Datum: centre of the socket, on the underside of a server board.

- Purpose: hold four threaded posts under the board and spread the pull of a cooler's screws, 40 N at each.
- Posts at (±37.5, ±37.5), each with a 4.5 mm knurl to be gripped and a head 7 mm wide and 1.75 mm high below.
- The socket has its own steel plate there, 51 mm wide and off centre, reaching up to 40.7 mm from the datum at one end. The piece must clear it whichever way round it is fitted.
- An insulating film, 0.25 mm thick, lies between the piece and the board's solder joints.
- Everything, post heads included, stays within 5 mm of the board.
- 30,000 a year, handled by technicians.

Post heads and film use 2.0 mm of the 5 mm depth. A plate 2 mm thick brings the total to 4.0 mm. Cold-rolled DC01 steel is stiff and cheap, and it grips a knurl.

A window of 56 × 82 mm clears the socket's own plate: 2.5 mm on each side, and 41 mm against 40.7 mm at the ends. Because the window is symmetrical, the plate can be fitted either way round. The 0.3 mm at the end is tight and needs checking on a board before the die is made.

The outside is 88 × 96 mm. That leaves side rails 16 mm wide, which hold the posts, joined by 7 mm strips at the ends. The post holes are 4.4 mm, 0.1 mm under the knurl.

It is one flat outline, so a compound die pierces and blanks it in a single stroke, which keeps the holes true to each other. Tumbling takes off the burrs, and zinc plating protects the cut edges.

CAD program (CadQuery, mm):

```python
"""Backplate, with its underside at z = 0. The board's underside lies over it at z = 2.25, with the film between."""

import cadquery as cq

MOUNT_PITCH = 75  # LGA115x and LGA1200: four M3 on a square
PLATE = (88, 96)
PLATE_T = 2
PLATE_R = 6
WINDOW, WINDOW_R = (56, 82), 4  # LGA115x: clears, either way round, the socket's own back plate, 51 wide and to 40.7 from the centre at its hinge end
POST_HOLE = 4.4


def plate_outline():
    """Of the backplate and its film."""
    window = cq.Sketch().rect(*WINDOW).vertices().fillet(WINDOW_R).reset()
    return (
        cq.Sketch()
        .rect(*PLATE)
        .vertices()
        .fillet(PLATE_R)
        .reset()
        .face(window, mode="s")
        .rarray(MOUNT_PITCH, MOUNT_PITCH, 2, 2)
        .circle(POST_HOLE / 2, mode="s")
        .reset()
    )


plate = cq.Workplane("XY").placeSketch(plate_outline()).extrude(PLATE_T)

result = plate
```
